- Holds an emergency stop button and a small toggle switch above the front corner of an open laboratory robot. One a year.
- Datum: the midpoint between two M4 fixings, 26 mm apart fore and aft, on top of a 3 mm base plate. The plate's edge is 22 mm outboard.
- Button: axis 43 mm outboard, panel face 95 mm up, facing upward. It needs a 22.3 mm hole with a 3.2 mm key notch reaching 12.95 mm from the centre, and 41 mm of depth below the face.
- Toggle: 6 mm bush, 28 mm up, its lever pointing outboard.
- Someone may hit the button with 100 N.
- Tooling cannot be paid for.

The button hangs beyond the plate's edge while the fixings lie inside it, so the natural shape is a Z: foot inward, upright near the edge, head outward. Two folds in one laser-cut strip make it, without welding or tooling.

The upright stands 18 mm outboard of the screws, so the button's lever about it is 25 mm. In 3 mm sheet, 44 mm wide, 100 N gives 2,500 / 57 = 44 MPa at the toggle's hole, the weakest part of the upright. The foot, bent about the start of its fold, sees about 45 MPa. Sheet of 5052-H32 yields near 190 MPa, and the head dips only about 1 mm.

The 46 mm head leaves room round the button's collar. The button ends 54 mm above the plate, well clear of the toggle below it.

Inside bend radii equal the sheet's thickness, which this alloy takes without cracking. The free corners are rounded to 4 mm, because hands come here in a hurry.

The part in FreeCAD (millimetres):

```python
"""Switch stand. A Z of the base's sheet, about the middle of its upright: the foot points to -x, the head to +x."""

import math

import FreeCAD as App
import Part
from FreeCAD import Vector

sides = (-1, 1)
clearance = {3: 3.4, 4: 4.5, 8: 9}
base_thickness = 3
base_bend = 3
base_corner = 4
stand_width = 44
stand_height = 95
stand_foot = 26
stand_head = 46
stand_holes = [(-18, s * 13) for s in sides]
button_x = 25
button_hole = 22.3
button_notch = 24.1
button_key = 3.2
switch_z, switch_bush = 28, 6
switch_hole = switch_bush + 0.2


def button_cutout():
    r, x = button_hole / 2, button_key / 2
    y, top = math.sqrt(r**2 - x**2), button_notch - r
    arc = Part.Arc(Vector(-x, y, 0), Vector(0, -r, 0), Vector(x, y, 0)).toShape()
    key = Part.makePolygon([Vector(x, y, 0), Vector(x, top, 0), Vector(-x, top, 0), Vector(-x, y, 0)])
    return Part.Face(Part.Wire([arc] + key.Edges))


half, outer = base_thickness / 2, base_bend + base_thickness
section = [(-stand_foot, 0), (half, 0), (half, stand_height - base_thickness), (stand_head, stand_height - base_thickness),
           (stand_head, stand_height), (-half, stand_height), (-half, base_thickness), (-stand_foot, base_thickness)]
points = [Vector(x, -stand_width / 2, z) for x, z in section]
stand = Part.Face(Part.makePolygon(points + points[:1])).extrude(Vector(0, stand_width, 0))
for x, z, radius in ((half, 0, outer), (-half, base_thickness, base_bend), (-half, stand_height, outer), (half, stand_height - base_thickness, base_bend)):
    bend = [e for e in stand.Edges if e.CenterOfMass.distanceToPoint(Vector(x, 0, z)) < 0.001]
    stand = stand.makeFillet(radius, bend)

# the upright edges at the ends of the foot and the head
ends = [e for e in stand.Edges
        if abs(e.CenterOfMass.y) > 1 and min(abs(e.CenterOfMass.x + stand_foot), abs(e.CenterOfMass.x - stand_head)) < 0.001]
stand = stand.makeFillet(base_corner, ends)

for x, y in stand_holes:
    stand = stand.cut(Part.makeCylinder(clearance[4] / 2, base_thickness, Vector(x, y, 0)))
stand = stand.cut(Part.makeCylinder(switch_hole / 2, base_thickness, Vector(-half, 0, switch_z), Vector(1, 0, 0)))
button = button_cutout().translated(Vector(button_x, 0, stand_height))
stand = stand.cut(button.extrude(Vector(0, 0, -base_thickness)))

result = stand
Part.show(result)
```
